Closes a battery bay in the side of an instrument. The player opens it by hand, without tools.

- Datum: the bay's axis, y toward its upper end; heights from the inner face of the surrounding flange at its crest.
- Flange: 2.5 mm thick, its outside curved at R68.5 across the bay, with the crest 11 mm to one side.
- Mouth: 20 x 29 mm, R1.9 corners.
- Lower end: a 9 mm wide gap lets a part reach under the flange, as far as y = -16.6.
- Upper end: a pocket 12.2 mm wide and 11 mm deep runs to y = 18.7; under the flange there is room to y = 19.8.
- The battery's snap has its top at -2 mm, and foam pushes it outward.
- Indoors, opened a few times a year; 10,000 a year.

The lid hooks in at one end and snaps at the other, so it is one ABS moulding with no screw or loose spring.

A stiff toe, 8 mm wide, reaches about 1.6 mm under the flange at the lower end. At the upper end a U-shaped latch, 11 mm wide with 1.2 mm legs, folds down into the pocket. The U gives a long bending path in a short space. A ramp bends it as the lid swings shut, and its square barb then catches about 0.8 mm under the flange.

A rim of 19.7 x 28.5 mm dips 2 mm into the mouth and takes sideways pushes, so the latch doesn't have to. A central rib meets the battery's snap and holds it down against the foam.

The plate is 1.6 mm thick and follows the flange's curve. It is notched round the latch's tab, which lies between two guards: a thumbnail can draw it back, but a knock is unlikely to.

The part in CadQuery (millimetres):

```python
"""Battery lid. Hooked in by its lug and swung shut. The spigot takes every sideways push, and a rib holds the battery down.
The tab lies flush between two guards: a thumbnail draws it back, and the foam under the battery lifts the lid.
The origin lies on the crest of the flange's inner face; the bay's axis, from which the brief counts, stands at x = 11, y = -1.6."""

from math import radians, tan
import cadquery as cq

DEPTH = 74
RIM_R = 66  # the flange's inner face, across the bay
FLANGE_T = 2.5
BAY_X = 11  # the lid's sizes count from here
BAY_Y = -1.6
BATTERY_TOP = -5.5
CLIP_T = 3.5
LID_W, LID_L, LID_T = 23, 35, 1.6
SPIGOT_W, SPIGOT_L, SPIGOT_H, LID_RIB, LID_PLAY = 19.7, 28.7, 2, 1.2, 0.15  # the rim that locates the lid in the bay's mouth
LUG_W, LUG_L, LUG_T = 8, 1.8, 1.5
LATCH_W, LATCH_T, LATCH_GAP, LATCH_Y, BARB = 11, 1.2, 1.2, 18.6, 0.9  # LATCH_Y: the tab's outer face
LATCH_BEND = (15.45, -8.4)  # y and z of the middle of the latch's U


def port_body(inset):
    """A cylinder along y, inset from the flange's inner face; a negative inset reaches outward."""
    return cq.Workplane("XZ", origin=(0, 0, -RIM_R)).circle(RIM_R - inset).extrude(DEPTH, both=True)


def bay_plan(z):
    return cq.Workplane("XY", origin=(BAY_X, BAY_Y, z))


def bay_section():
    return cq.Workplane("YZ", origin=(BAY_X, BAY_Y, 0))


def flared_block(width, length, height, z):
    """A block that widens upward by 1 degree a side."""
    flare = 2 * height * tan(radians(1))
    return (
        bay_plan(z)
        .rect(width, length)
        .workplane(offset=height)
        .rect(width + flare, length + flare)
        .loft()
    )


def latch_band():
    """The drafted width of the latch."""
    return flared_block(LATCH_W, 2 * LID_L, 16, LATCH_BEND[1] - 2)


def lid_latch():
    """A U-shaped spring. Its outer leg ends in the tab and carries a square barb with a ramp below."""
    (y, z), inner, outer = LATCH_BEND, LATCH_GAP / 2, LATCH_GAP / 2 + LATCH_T
    spring = (
        bay_section()
        .moveTo(y - inner - 0.2, 5)
        .lineTo(y - outer - 0.2, 5)
        .lineTo(y - outer, z)
        .threePointArc((y, z - outer), (y + outer, z))
        .lineTo(LATCH_Y, -2.5)
        .lineTo(LATCH_Y - 0.1, 5)
        .lineTo(LATCH_Y - 1.3, 5)
        .lineTo(LATCH_Y - 1.4, -2.5)
        .lineTo(y + inner, z)
        .threePointArc((y, z - inner), (y - inner, z))
        .close()
        .extrude(LATCH_W, both=True)
    )
    barb = (
        bay_section()
        .polyline([(y + outer, z + 1), (LATCH_Y + BARB, -2.9), (LATCH_Y + BARB, 0), (LATCH_Y - 0.5, 0)])
        .close()
        .extrude(LATCH_W, both=True)
        .intersect(port_body(LID_PLAY))
    )
    return spring.union(barb).intersect(latch_band())


def lid_lug():
    """A stiff toe that reaches under the flange."""
    end = -SPIGOT_L / 2
    toe = (
        bay_plan(-4)
        .center(0, end + 0.5 - (LUG_L + 0.5) / 2)
        .rect(LUG_W, LUG_L + 0.5)
        .extrude(4)
        .intersect(port_body(LID_PLAY))
    )
    root = (
        bay_section()
        .polyline([(end, -4), (end + 0.7, -4), (end + 2, 5), (end + 0.15, 5)])
        .close()
        .extrude(LUG_W / 2, both=True)
    )
    return toe.union(root).cut(port_body(LID_PLAY + LUG_T))


outline = (
    cq.Sketch()
    .push([(0, (LID_L - SPIGOT_L) / 2)])
    .rect(LID_W, LID_L)
    .reset()
    .vertices()
    .fillet(1.5)
    .reset()
    .push([(0, LATCH_BEND[0] - LATCH_GAP + LID_L / 2)])
    .rect(LATCH_W + 2.4, LID_L, mode="s")
    .reset()
)
plate = bay_plan(-2).placeSketch(outline).extrude(8, taper=1).cut(port_body(-FLANGE_T))

spigot_hollow = (
    bay_plan(-4)
    .rect(SPIGOT_W - 2 * LID_RIB, SPIGOT_L - 0.2 - 2 * LID_RIB)
    .extrude(10)
    .edges("|Z")
    .fillet(0.7)
)
spigot = (
    bay_plan(-4)
    .rect(SPIGOT_W, SPIGOT_L - 0.2)
    .extrude(10)
    .edges("|Z")
    .fillet(1.9)
    .cut(spigot_hollow)
    .cut(port_body(SPIGOT_H - FLANGE_T))
)

rib = flared_block(1, 16, 6, BATTERY_TOP + CLIP_T)

result = (
    plate.union(spigot)
    .union(rib)
    .union(lid_lug())
    .union(lid_latch())
    .intersect(port_body(-FLANGE_T - LID_T))
)
```
